Inside a small toy servo, this gear takes the motion from one pinion to the last wheel. It turns freely on a fixed 1 mm steel pin, at up to about 270 rpm, in silicone grease.

Heights are from its underside, z = 0, where it rests on another gear on the same pin.
- Driven by: a 10-tooth pinion, module 0.3, 20° pressure angle, shifted out by 0.4 module; 6.3 mm away, z = -0.4 to 2.0.
- Drives: a 36-tooth wheel, module 0.4, shifted in by 0.4 module and thinned for backlash; 9.15 mm away, z = 2.4 to 5.2.
- Above: a fixed boss at z = 5.4.

A clutch beyond the last wheel slips at 0.06 N m, at worst 0.085 N m. The train must run quietly without setting. 20,000 a year.

The two centre distances ask for a 32-tooth wheel below and a 10-tooth pinion above, moulded as one piece in acetal, which runs well on steel and, greased, on itself.

The pinion's load is 0.085 N m / 7.2 mm = 12 N. It meshes over the last wheel's full 2.8 mm. Root stress is estimated at 58 MPa at that worst case and 41 MPa at normal slip; the first is high for acetal and needs a test.

Ten teeth would be undercut, so the pinion is shifted out by 0.4 module. The wheel is shifted in by as much to suit its own driver, and its teeth are thinned by 0.2 module, 0.06 mm, for backlash.

The wheel is 2 mm wide and the whole gear 5.2 mm high, which leaves 0.2 mm under the boss. The bore is 1.06 mm. A pin gate on the wheel's underside keeps the teeth clean.

The model, in CadQuery:

```python
"""Third gear."""

import math
import cadquery as cq

FLOOR_Z = 23.2
GEAR_M = 0.3
LAST_M = 0.4
GEAR_SHIFT = 0.4
PRESSURE_ANGLE = 20
PINION_Z = 10
WHEEL_Z = 32
BACKLASH = 0.2  # in modules, off the wheels' teeth
PIN_PLAY = 0.06
AIR = 0.4
PIN_D = 1
WHEEL_H, THIRD_H, CLUTCH_H = 1.4, 2, 2.8  # widths of the wheels
FIRST_AT = FLOOR_Z + 0.5
SECOND_AT = FIRST_AT + WHEEL_H + AIR
THIRD_AT = SECOND_AT + WHEEL_H + AIR
CLUTCH_AT = THIRD_AT + THIRD_H + AIR
THIRD_TOP = CLUTCH_AT + CLUTCH_H


def teeth(plane, count, module):
    """Involute spur teeth, the first on +x. Pinions are shifted out and wheels in by as much."""
    shift, thin = (GEAR_SHIFT, 0) if count == PINION_Z else (-GEAR_SHIFT, BACKLASH)
    angle, pitch_r = math.radians(PRESSURE_ANGLE), module * count / 2
    base_r, tip_r, root_r = pitch_r * math.cos(angle), pitch_r + module * (1 + shift), pitch_r - module * (1.25 - shift)
    involute = lambda a: math.tan(a) - a
    thickness = module * (math.pi / 2 + 2 * shift * math.tan(angle) - thin)
    spread = lambda r: thickness / (2 * pitch_r) + involute(angle) - involute(math.acos(min(1, base_r / r)))
    mid_r = (base_r + tip_r) / 2

    def at(r, side, tooth):
        a = 2 * math.pi * tooth / count + side * spread(r)
        return r * math.cos(a), r * math.sin(a)

    outline = plane.moveTo(*at(root_r, -1, 0))
    for k in range(count):
        outline = (
            outline.lineTo(*at(base_r, -1, k))
            .threePointArc(at(mid_r, -1, k), at(tip_r, -1, k))
            .lineTo(*at(tip_r, 1, k))
            .threePointArc(at(mid_r, 1, k), at(base_r, 1, k))
            .lineTo(*at(root_r, 1, k))
        )
        if k < count - 1:
            outline = outline.lineTo(*at(root_r, -1, k + 1))
    return outline.close()


count = WHEEL_Z
width = THIRD_H
height = THIRD_TOP - THIRD_AT
wheel_module = GEAR_M
pinion_module = LAST_M

wheel = teeth(cq.Workplane("XY"), count, wheel_module).extrude(width)
pinion = teeth(cq.Workplane("XY", origin=(0, 0, width)), PINION_Z, pinion_module).extrude(height - width)

result = (
    wheel.union(pinion)
    .faces("<Z")
    .workplane(origin=(0, 0, 0))
    .hole(PIN_D + PIN_PLAY)
)
```
